Under a robot's chassis, a coil spring pushes each drive wheel to the floor. This part is the spring's upper seat.
- Above: the flat underside of a 6.35 mm steel plate with an M5 threaded hole on the spring's axis.
- Below: a spring 22 mm outside, of 3 mm wire, with closed ends. Its upper end must lie 2 mm under the plate.
- The force is 150 N at rest and up to 240 N. The spring's lower end tilts 6.5° each way, so the upper end must not wander sideways.
- An M5 × 12 cap screw, head 8.5 mm, is driven from below before the spring goes on; its head then lies inside the spring.
- Indoors, with splashes from floor cleaning.
- 400 are needed a year.

The spring has a 16 mm bore, so a 15.4 mm spigot centres it with 0.3 mm all round. The spigot is 4 mm long, more than one wire, and has a 0.8 mm chamfer that guides the spring on. Above it a flange 2 mm thick and 24 mm across sets the required distance and reaches 1 mm past the wire.

The screw passes 6 mm of cap, which leaves 6 mm of its 12 in the 6.35 mm plate: nearly the full thread, with nothing standing out on top. The spring presses the cap against the plate, so the screw only locates it.

Every shape is round about one axis. I turn it from free-cutting steel bar, drill it 5.5 mm and part it off, then face the back. Strength doesn't matter at 240 N; zinc plating takes care of the splashes.

The part in build123d (millimetres):

```python
"""Spring cap, the way up that it is fitted: z = 0 is the face that the spring bears on, 2 mm under the plate."""

from build123d import *

LOW = (Align.CENTER, Align.CENTER, Align.MIN)
HIGH = (Align.CENTER, Align.CENTER, Align.MAX)
CLEAR = {3: 3.4, 4: 4.5, 5: 5.5, 6: 6.6, 8: 9}  # clearance holes, ISO 273 medium
SPRING_CAP = (24, 2)
SPRING_SPIGOT = (15.4, 4)

with BuildPart() as cap:
    Cylinder(SPRING_SPIGOT[0] / 2, SPRING_SPIGOT[1], align=HIGH)
    chamfer(cap.edges().group_by(Axis.Z)[0], 0.8)
    Cylinder(SPRING_CAP[0] / 2, SPRING_CAP[1], align=LOW)
    Hole(CLEAR[5] / 2)

result = cap.part
```
